The worm in this dish positioner has two jobs: turn the output wheel at 50:1, and hold it against the wind with the motor off.

Positions run along the worm from the point nearest the wheel's axis, positive toward the motor gear. The wheel has 50 helical teeth, module 1.25, 12 mm wide, with its axis 38.6 mm away. Bushes of 8 mm bore lie from 34.2 to 42.2 and from −18.06 to −26.06; a wedge sets the second one, to leave the worm 0.06 mm of end play. A thrust washer, 8.1 × 14 × 1, stands against the inner face of each. The driving gear fills 29.2 to 33.2; its bore is 10.1 mm with a flat 4.24 mm from centre, and it needs a shoulder at 29.2.

Running: about 21 rpm and up to 1.6 N m. At rest a gale puts 4.8 kN along the worm, either way, and 1.7 kN across it. Greased, −25 to +70 °C.

Holding without power comes first. One start on a 14.5 mm pitch diameter gives a lead angle of 4.9°, which locks if tooth friction exceeds about 0.08. A second start would double that.

The gale then sizes the core. The cross force bends the worm with 24 N m, and the thrust, acting 7.25 mm off centre, adds up to 22 N m. On the 11.4 mm thread root that is about 320 MPa. 16MnCr5 takes it, and its hard case takes the tooth contact.

Thread and shaft are one turned piece, 67 mm long. The thread is 20 mm long and 17 mm in diameter, with tapered ends. Journals are ground to 7.96 mm, for 0.04 mm of play in the bushes. The 11.2 mm body ends at −17 in a shoulder for one thrust washer.

At the other end a 10 mm seat with one milled flat, 4.2 mm from centre, drives the gear. The gear is trapped between the body's shoulder and the second washer, so it needs no screw.

The part in build123d (millimetres):

```python
"""Worm. One right-hand start; along z, with the drive gear's seat at the top."""

import math
from build123d import *

WORM_MODULE = 1.25
WORM_PITCH_D = 14.5
WORM_BACKLASH = 0.08
LEAD_ANGLE = math.degrees(math.asin(WORM_MODULE / WORM_PITCH_D))
WORM_LEAD = round(math.pi * WORM_MODULE / math.cos(math.radians(LEAD_ANGLE)), 3)
WORM_D, WORM_ROOT_D, WORM_L = WORM_PITCH_D + 2 * WORM_MODULE, WORM_PITCH_D - 2.5 * WORM_MODULE, 20
WORM_GROOVE = round(WORM_LEAD / 2 + WORM_BACKLASH - 2.5 * WORM_MODULE * math.tan(math.radians(20)), 2)  # at the root
WORM_BODY_D, WORM_SEAT_D, WORM_FLAT, JOURNAL_D, JOURNAL_PLAY, JOURNAL_L = 11.2, 10, 4.2, 8, 0.04, 8.5
WORM_SEAT, WORM_HEEL = (29.2, 33.2), -17  # along z, from the middle of the thread


def tan(degrees):
    return math.tan(math.radians(degrees))


def revolved(points):
    """A body of revolution about z through (radius, z) points."""
    with BuildPart() as p:
        with BuildSketch(Plane.XZ):
            Polygon(*points, align=None)
        revolve(axis=Axis.Z)
    return p.part


JOURNAL_R = (JOURNAL_D - JOURNAL_PLAY) / 2
WORM_ENDS = (WORM_HEEL - JOURNAL_L, WORM_SEAT[1] + JOURNAL_L)
WORM_PROFILE = [(0, WORM_ENDS[0]), (JOURNAL_R - 0.5, WORM_ENDS[0]), (JOURNAL_R, WORM_ENDS[0] + 0.5), (JOURNAL_R, WORM_HEEL), (WORM_BODY_D / 2, WORM_HEEL),
                (WORM_BODY_D / 2, -WORM_L / 2 - 1.5), (WORM_D / 2, -WORM_L / 2 + 1.4), (WORM_D / 2, WORM_L / 2 - 1.4), (WORM_BODY_D / 2, WORM_L / 2 + 1.5),
                (WORM_BODY_D / 2, WORM_SEAT[0]), (WORM_SEAT_D / 2, WORM_SEAT[0]), (WORM_SEAT_D / 2, WORM_SEAT[1] - 0.3), (WORM_SEAT_D / 2 - 0.3, WORM_SEAT[1]),
                (JOURNAL_R, WORM_SEAT[1]), (JOURNAL_R, WORM_ENDS[1] - 0.5), (JOURNAL_R - 0.5, WORM_ENDS[1]), (0, WORM_ENDS[1])]

root, over = WORM_ROOT_D / 2, WORM_D / 2 + 0.3
wide = WORM_GROOVE / 2 + (over - root) * tan(20)
section = Face(Wire.make_polygon([(root, 0, -WORM_GROOVE / 2), (over, 0, -wide), (over, 0, wide), (root, 0, WORM_GROOVE / 2)]))
groove = Solid.sweep(section, Edge.make_helix(WORM_LEAD, WORM_LEAD, root), is_frenet=True)
with BuildPart() as p:
    add(revolved(WORM_PROFILE))
    for turn in range(-4, 3):
        add(Pos(0, 0, (turn + 0.5) * WORM_LEAD) * groove, mode=Mode.SUBTRACT)
    with Locations((WORM_FLAT, 0, WORM_SEAT[0])):
        Box(2, WORM_SEAT_D, WORM_SEAT[1] - WORM_SEAT[0], align=(Align.MIN, Align.CENTER, Align.MIN), mode=Mode.SUBTRACT)

result = p.part
```
